This part joins a robot's thigh to the output of its knee servo and passes on 15 N m at peak and 300 N of landing load. The output is a hub, 16 mm square with its four corners bevelled 1 mm, and 14 mm long on the axis, in a 16 mm gap between the servo's housing cheeks; through it run two 3.2 mm holes, 4 mm either side of its middle along the axis, and two 3 mm holes, 5 mm either side of the axis. The thigh ends in a 3 mm plate whose underside is 37 mm from the axis, with a 12.1 mm bore and eight 2.7 mm holes on a 28 mm circle, the first 22.5° from the direction of the axis; the part swings from 38° one way to 92° the other, measured from the side opposite the servo's tail, where the gap's floor is 16 mm from the axis and the case reaches 28 mm sideways; 40 are needed a year.

The post must grip a hub inside a narrow gap and end in a round flange. That is a solid shape, milled from aluminium 6061-T6.

It is 14 mm thick, 1 mm clear of each housing cheek. A 16.05 mm slot straddles the hub between two 5 mm cheeks, whose lower corners swing at a 15.3 mm radius, inside the 16 mm floor. The slot's root has rounded corners and stands 0.3 mm off the hub, so that only the pins place the post.

At 15 N m each cheek carries 15 / 0.016 = 940 N. Two 3 mm spring pins take it, at 31 MPa in the holes; the landing load adds 5 MPa. Two M3 screws, clear in one cheek and tapped in the other, clamp the slot.

The 34 mm disc is 4 mm thick, with eight M2.5 threads for the thigh plate. An 11.96 mm boss centres the plate.

CAD program (CadQuery, mm):

```python
"""Knee post."""

import cadquery as cq

M25 = 2.5
M3, M3_CLEAR = 3, 3.2
PILOT_SLIP = 0.04
LEAD_IN = 0.4
LEG_HORN_D = 34
LEG_RING_R = 14
LEG_PILOT_D = 12
HUB = 16
HUB_LONG = 14
HUB_SCREW, HUB_DOWEL_AT, HUB_DOWEL = 4, 5, 3  # its holes
KNEE_POST = 37
POST_WIDE, POST_DISC = 22, 4
CLEVIS_WIDE, CLEVIS_TOP, CLEVIS_ROOT = 26, 12, 1.5  # between the servo's cheeks
CLEVIS_DEEP = HUB + 0.3  # the root stands off the hub, so that only the pins place the post
POST_BOSS, POST_BORE = 4.5, 6
POST_BOSS_D, CLEVIS_PLAY = LEG_PILOT_D - PILOT_SLIP, 0.05

HUB_SCREWS = [(HUB_SCREW, 0), (-HUB_SCREW, 0)]
HUB_DOWELS = [(0, HUB_DOWEL_AT), (0, -HUB_DOWEL_AT)]


def make_knee_post():
    """Origin in the servo's hub; the disc's face is at z = KNEE_POST.
    Two spring pins through clevis and hub take the torque without play: 15 N m is 940 N along each cheek, of the 5.5 kN that shear them, and 31 MPa in the holes.
    Two through screws hold the cheeks shut."""
    base = cq.Workplane("XY", origin=(0, 0, -HUB / 2))
    column = base.box(HUB_LONG, POST_WIDE, HUB / 2 + KNEE_POST - POST_DISC, centered=(True, True, False))
    clevis = base.box(HUB_LONG, CLEVIS_WIDE, HUB / 2 + CLEVIS_TOP, centered=(True, True, False))

    mouth = (HUB + CLEVIS_PLAY) / 2
    slot = (
        cq.Workplane("YZ")
        .polyline([
            (mouth + LEAD_IN, -HUB / 2),
            (mouth, LEAD_IN - HUB / 2),
            (mouth, CLEVIS_DEEP - HUB / 2),
            (-mouth, CLEVIS_DEEP - HUB / 2),
            (-mouth, LEAD_IN - HUB / 2),
            (-mouth - LEAD_IN, -HUB / 2),
        ])
        .close()
        .extrude(HUB_LONG, both=True)
        .edges("|X and >Z")
        .fillet(CLEVIS_ROOT)
    )

    top = cq.Workplane("XY", origin=(0, 0, KNEE_POST))
    disc = (
        top.circle(LEG_HORN_D / 2)
        .polarArray(LEG_RING_R, 22.5, 360, 8)
        .circle(M25 / 2)
        .extrude(-POST_DISC)
    )
    boss = (
        top.circle(POST_BOSS_D / 2)
        .extrude(POST_BOSS)
        .faces(">Z")
        .edges()
        .chamfer(LEAD_IN)
        .faces(">Z")
        .workplane()
        .hole(POST_BORE, POST_BOSS)
    )

    across = cq.Workplane("XZ")
    screws = across.pushPoints(HUB_SCREWS).circle(M3 / 2).extrude(CLEVIS_WIDE, both=True)
    clear = across.pushPoints(HUB_SCREWS).circle(M3_CLEAR / 2).extrude(CLEVIS_WIDE / 2)  # clear in one cheek, tapped in the other
    dowels = across.pushPoints(HUB_DOWELS).circle(HUB_DOWEL / 2).extrude(CLEVIS_WIDE, both=True)

    return (
        column.union(clevis)
        .cut(slot)
        .union(disc)
        .union(boss)
        .cut(screws)
        .cut(clear)
        .cut(dowels)
    )


result = make_knee_post()
```
